Needed, 480 a year: the folding blade of a multicopter's upper rotor, which turns clockwise seen from above at up to 6,800 rpm. It pivots on a 5 mm pin 23.5 mm from the rotor's axis, in a 4.2 mm gap between two hub plates with 6 mm end radii, with a 0.5 mm washer on each side and an O-ring in the lower plate that takes up 0.2 mm of play, and swings 90° both ways past the hub's spine, which begins 6.7 mm from the pin's centre. At 90° its flank meets the spine's heads, which end 6.05 mm short of the pin's centre, measured along the hub. The tip runs at 190.5 mm radius. At full thrust the blade lifts 9.4 N. A counter-turning rotor works in its wake with blades pitched 17° at the shoulder and 10.5° at the tip, and both should ask for the same torque. Blades must match closely in shape and weight.

Matching shape and weight calls for a mould, even at this volume. Glass-filled nylon, PA6-GF30, is stiff enough and fills thin edges. The gap less two washers and the 0.2 mm of play gives a root 3 mm thick, rounded to 6 mm radius so that it clears the spine as it folds.

The chord is 33.5 mm at the shoulder and 11 at the tip, and thickness falls from 3 to 1.3 mm, so little mass sits far out. The section has a flat bottom, a round nose and its crest at 30 % of the chord. Its trailing edge is 0.8 mm, which the mould still fills. Pitch is 8 % finer than below, about 15.6° to 9.7°, as this blade meets undisturbed air.

At the hub's edge the lift bends a 12 x 3 mm section: 9.4 N x 113 mm / 18 mm³ = 59 MPa, before the centrifugal pull straightens the blade. That pull, at 6,800 rpm about 9.4 g x 88 mm x (712 /s)² = 420 N, adds 420 N / 36 mm² = 12 MPa there, and puts 420 N / 20.4 mm² = 21 MPa on the section through the pin's hole. Its life under lift and pull together is to be tested.

The part in FreeCAD (millimetres):

```python
"""Upper blade CW. The origin lies on the pin's axis, 23.5 mm from the rotor's, at half the root's thickness; x points to the tip and z up."""

import math
import FreeCAD as App
import Part
from FreeCAD import Vector

HUB_END_R = 6
BLADE_PIN = 5
BLADE_ROOT_T = 3
BLADE = [(7.5, -6, 6, 0, 3, 3, 3), (13, -7.5, 8.5, 6, 3, 1.8, 1.8), (21, -12, 17, 14, 3, 0.3, 0.8), (29, -11.5, 22, 17, 3, 0.3, 0.8),
         (75, -7.7, 18.4, 15, 2.3, 0.25, 0.8), (120, -3.9, 14.9, 12.5, 1.8, 0.2, 0.8), (167, 0, 11, 10.5, 1.3, 0.2, 0.8)]  # the trailing edge is as thin as the mould fills
FOIL_NOSE, FOIL_CREST, FOIL_BACK = 0.3, [(0.025, 0.36), (0.1, 0.73), (0.3, 1)], [(0.5, 0.9), (0.75, 0.54)]
FOIL_BELLY, FOIL_FLAT = [(0.025, 0.58), (0.1, 0.9)], 0.25
BLADE_PITCH = -0.92


def blade_edges(row):
    """Middles of the leading and the trailing edge of a section, as (y, z). The higher edge leads."""
    x, lead, trail, angle, thick, nose, tail = row
    slope = math.tan(math.radians(angle * BLADE_PITCH))
    return (lead, lead * slope + (FOIL_NOSE - 0.5) * (thick - nose)), (trail, trail * slope + (tail - thick) / 2)


def aerofoil(row):
    """The outline of a section, from the leading edge's land over the back, and home along the flat bottom."""
    (y0, z0), (y1, z1) = blade_edges(row)
    x, _, _, angle, thick, nose, tail = row
    slope, top = math.tan(math.radians(angle * BLADE_PITCH)), thick / 2

    def at(share, z):
        y = y0 + share * (y1 - y0)
        return Vector(x, y, y * slope + z)

    def curve(points):
        if thick == nose:
            return Part.makeLine(points[0], points[-1])
        spline = Part.BSplineCurve()
        spline.interpolate(Points=points, Parameters=[math.sqrt((p.y - y0) / (y1 - y0)) for p in points])
        return spline.toShape()

    over, under, end = z0 - y0 * slope + nose / 2, z0 - y0 * slope - nose / 2, tail - top
    back = [at(0, over), *[at(s, over + h * (top - over)) for s, h in FOIL_CREST], *[at(s, end + h * (top - end)) for s, h in FOIL_BACK], at(1, end)]
    belly = [at(0, under), *[at(s, under - h * (under + top)) for s, h in FOIL_BELLY], *[at(s, -top) for s in (FOIL_FLAT, 0.5, 0.75, 1)]]
    return Part.Wire([curve(back), Part.makeLine(back[-1], belly[-1]), curve(belly), Part.makeLine(belly[0], back[0])])


def blade():
    foil = Part.makeLoft([aerofoil(row) for row in BLADE], True, True)
    x, r, z = BLADE[0][0], HUB_END_R, -BLADE_ROOT_T / 2
    sides = Part.makePolygon([Vector(0, -r, z), Vector(x, -r, z), Vector(x, r, z), Vector(0, r, z)])
    end = Part.Arc(Vector(0, r, z), Vector(-r, 0, z), Vector(0, -r, z)).toShape()
    root = Part.Face(Part.Wire(sides.Edges + [end])).extrude(Vector(0, 0, BLADE_ROOT_T))
    root = root.cut(Part.makeCylinder(BLADE_PIN / 2 + 0.1, BLADE_ROOT_T + 2, Vector(0, 0, z - 1)))
    return foil.fuse(root)


result = blade()
Part.show(result)
```
